- Closes a robot's elbow bearing from outside and holds its outer ring in place. There is one on each side of the arm, so 800 a year.
- Datum: the arm's machined outer face, 184 mm across, with a 125 mm bore and four M8 threads, 16 mm deep, on a 146 mm circle.
- The taper roller bearing's outer ring ends 13.75 mm inside the bore. A ground shim, 100 × 125 mm and nominally 1 mm thick, lies on it and sets the play.
- The inner ring, cage and shaft turn, and must not be touched.
- Thrust outward: up to 30 kN at peak.
- Must keep grease in and dust out.

The cap has to push on a ring inside a bore and close its mouth, so it is a flanged plug, turned in one piece from C45. The spigot is 12.75 mm long and meets the shim just as the flange meets the arm. At 124.84 mm it slips into the bore.

A recess of 112 mm leaves a rim that bears on the outer ring alone, clear of everything that turns. The floor behind it is 10 mm thick.

The flange is 164 × 8 mm. Each M8 takes 7.5 kN of the 30 kN, 10.6 mm outside the flange's root. Spread at 45° from the 13 mm screw head, that bends about 34 mm of the root: 7,500 × 10.6 / (34 × 8² / 6) = 220 MPa. Normalised C45 of this size yields at about 275 MPa, so the flange holds, with a quarter in hand. The four 9 mm holes are drilled in a jig, and the cap is blackened.

The model, in FreeCAD:

```python
"""Elbow cap. z runs outward along the elbow's axis from the arm's middle; the arm's outer face lies at z = 200."""

import math
import FreeCAD as App
import Part
from FreeCAD import Vector

SHIM = 1  # ground shims, picked at assembly, set each pair of taper bearings
EASY = 0.16  # comes off the bore's 125 mm, so that the spigot slips in
CLEARANCE = {3: 3.4, 4: 4.5, 5: 5.5, 6: 6.6, 8: 9, 10: 11, 12: 13.5, 16: 17.5, 20: 24}
EAR_OUT = 200
ELBOW_CAP_D = 164
ELBOW_CAP_CIRCLE = 146
ELBOW_BEARING = (70, 125, 26.25)
ELBOW_CONE_Y = 160
EDGE = 0.6  # chamfer on every turned edge

start = ELBOW_CONE_Y + ELBOW_BEARING[2] + SHIM
under = EAR_OUT
face = EAR_OUT + 8
floor = EAR_OUT - 2
spigot_r = (125 - EASY) / 2
cap_r = ELBOW_CAP_D / 2
bore_r = 112 / 2


def polar(radius, degrees):
    return radius * math.cos(math.radians(degrees)), radius * math.sin(math.radians(degrees))


def ring(circle, count, start=0):
    """Evenly spaced points on a bolt circle."""
    return [polar(circle / 2, start + 360 * k / count) for k in range(count)]


def spun(corners):
    """A profile (radius, height) revolved about the z axis."""
    points = [Vector(r, 0, z) for r, z in corners]
    profile = Part.Face(Part.makePolygon(points + points[:1]))
    return profile.revolve(Vector(0, 0, 0), Vector(0, 0, 1), 360)


cap = spun([
    # spigot and flange
    (spigot_r - EDGE, start),
    (spigot_r, start + EDGE),
    (spigot_r, under),
    (cap_r - EDGE, under),
    (cap_r, under + EDGE),
    (cap_r, face - EDGE),
    (cap_r - EDGE, face),
    (0, face),
    # a blind recess
    (0, floor),
    (bore_r, floor),
    (bore_r, start + EDGE),
    (bore_r + EDGE, start),
])

# Screw holes
holes = [
    Part.makeCylinder(CLEARANCE[8] / 2, face - under + 1, Vector(x, y, under - 0.5))
    for x, y in ring(ELBOW_CAP_CIRCLE, 4, 180 / 4)
]

result = cap.cut(holes)
Part.show(result)
```
